- The second of three sliding base jaws in a 300 mm scroll chuck for welding. It carries a bolted top jaw. 600 a year.
- Datum: the chuck's axis and its rear face, with the jaws closed.
- Scroll: 10 mm pitch, ridge 4.8 mm wide, from 17.1 to 21.1 mm up, mean radius 75 to 125 mm. On this jaw's line the grooves are centred at 55.06 mm and every 10 mm on.
- Slot in the body: 20 mm wide, with a guide groove 28.4 mm wide from 27 to 34 mm up. The body's face pads end at 45 mm.
- Top jaw: must clear the pads. Two M8 screws at 87 and 109 mm reach 10.5 mm down; a cross groove 8 mm wide and 3 mm deep is at 98 mm.
- Travel 55 mm outward; grip 2 kN.

The scroll sets the teeth: nine of them, from 55.06 to 135.06 mm, so that at full travel two still reach the ridge. Each is 4.9 mm thick in a 5.2 mm groove. Its outside is curved like the spiral's first turn and its inside like the last, so it passes through every turn without jamming.

One tooth alone could carry the grip: 2,000 N at half its 4 mm height bends it to about 50 N/mm².

The body is 19.9 mm wide and 94 mm long, with 28 mm guide rails that keep it from lifting out. Its top stands 0.2 mm above the pads, so the top jaw clamps to the jaw and not to the chuck. A 7.9 mm rib there takes the grip's push off the two M8 screws.

It is milled from 16MnCr5, then case-hardened and ground. Rails and teeth get a hard skin over a tough core.

The model, in CadQuery:

```python
"""Second jaw."""

import math
import cadquery as cq

LEVER_ANGLE = 28  # of the spiral's start round the chuck, with the jaws closed
PITCH = {3: 0.5, 4: 0.7, 5: 0.8, 6: 1, 8: 1.25, 12: 1.75}
CORE = {3: 2.5, 4: 3.3, 5: 4.2, 6: 5, 8: 6.8, 12: 10.2}  # tap drills
EDGE = 0.5  # the rib ends this far short of the floor of the top jaw's groove
END_PLAY = 0.2
CHUCK_D = 300
CHUCK_H = 40
PAD_H = 5
JAW_ANGLES = (90, 210, 330)
RETAINER_T = 8
SCROLL_BASE = 9
SCROLL_PITCH = 10
RIDGE_H = 4
RIDGE_START = 75
RIDGE_ARCS = 12
SCROLL_Z = RETAINER_T + END_PLAY / 2
RECESS_Z = SCROLL_Z + SCROLL_BASE + RIDGE_H + END_PLAY
JAW_W = 20
JAW_PLAY = 0.1
GUIDE_W = 28
GUIDE_Z = 27
GUIDE_H = 7
BASE_JAW_R, JAW_TOOTH, JAW_TOOTH_R = (46, 140), 4.9, (72, 135)
JAW_Z = CHUCK_H + PAD_H + END_PLAY
JAW_SCREWS = (87, 109)
JAW_THREAD = 13
TENON_W, TENON_H = 8, 3


def block(x0, x1, y0, y1, z0, z1):
    return cq.Workplane("XY", origin=(x0, y0, z0)).box(x1 - x0, y1 - y0, z1 - z0, centered=False)


def tapped(body, points, z, thread, depth):
    """A blind thread down from z, and the drilled room under it."""
    top = cq.Workplane("XY", origin=(0, 0, z))
    return (
        body.copyWorkplane(top)
        .pushPoints(points)
        .hole(thread, depth)
        .copyWorkplane(top)
        .pushPoints(points)
        .hole(CORE[thread], depth + 2.5 * PITCH[thread])
    )


SPIRAL_STEP = 360 / RIDGE_ARCS
SPIRAL_EYE = SCROLL_PITCH / RIDGE_ARCS / (2 * math.sin(math.radians(SPIRAL_STEP / 2)))  # the arcs' centres lie on this circle


def jaw_teeth(number):
    """Where the teeth of a jaw stand along it: each jaw's are a third of a pitch further on."""
    groove = RIDGE_START + SCROLL_PITCH * (0.5 + (JAW_ANGLES[number - 1] - LEVER_ANGLE) / 360)
    places = [groove % SCROLL_PITCH + k * SCROLL_PITCH for k in range(CHUCK_D // SCROLL_PITCH)]
    return [x for x in places if BASE_JAW_R[0] + JAW_TOOTH / 2 + 1 < x < BASE_JAW_R[1] - JAW_TOOTH / 2]


def flank(crest, radius, y):
    """The point at y on a tooth's flank, an arc that reaches furthest out at x = crest."""
    return (crest - radius + math.sqrt(radius**2 - (y - SPIRAL_EYE) ** 2), y)


JAW_ROOT_Z = RECESS_Z + JAW_PLAY
JAW_MIDDLE = sum(JAW_SCREWS) / 2
number = 2

half = (JAW_W - JAW_PLAY) / 2
jaw = (
    block(*BASE_JAW_R, -half, half, JAW_ROOT_Z, JAW_Z)
    .union(block(*BASE_JAW_R, -GUIDE_W / 2, GUIDE_W / 2, GUIDE_Z + JAW_PLAY, GUIDE_Z + GUIDE_H - JAW_PLAY))
    .union(block(JAW_MIDDLE - (TENON_W - JAW_PLAY) / 2, JAW_MIDDLE + (TENON_W - JAW_PLAY) / 2, -half, half, JAW_Z, JAW_Z + TENON_H - EDGE))
)
for x in jaw_teeth(number):  # outside curved like the spiral's first turn, inside like its last
    outside, inside = x + JAW_TOOTH / 2, x - JAW_TOOTH / 2
    tooth = (
        cq.Workplane("XY", origin=(0, 0, JAW_ROOT_Z))
        .moveTo(*flank(outside, JAW_TOOTH_R[0], -half))
        .threePointArc((outside, SPIRAL_EYE), flank(outside, JAW_TOOTH_R[0], half))
        .lineTo(*flank(inside, JAW_TOOTH_R[1], half))
        .threePointArc((inside, SPIRAL_EYE), flank(inside, JAW_TOOTH_R[1], -half))
        .close()
        .extrude(-RIDGE_H)
    )
    jaw = jaw.union(tooth)
jaw = tapped(jaw, [(x, 0) for x in JAW_SCREWS], JAW_Z, 8, JAW_THREAD)

result = jaw
```
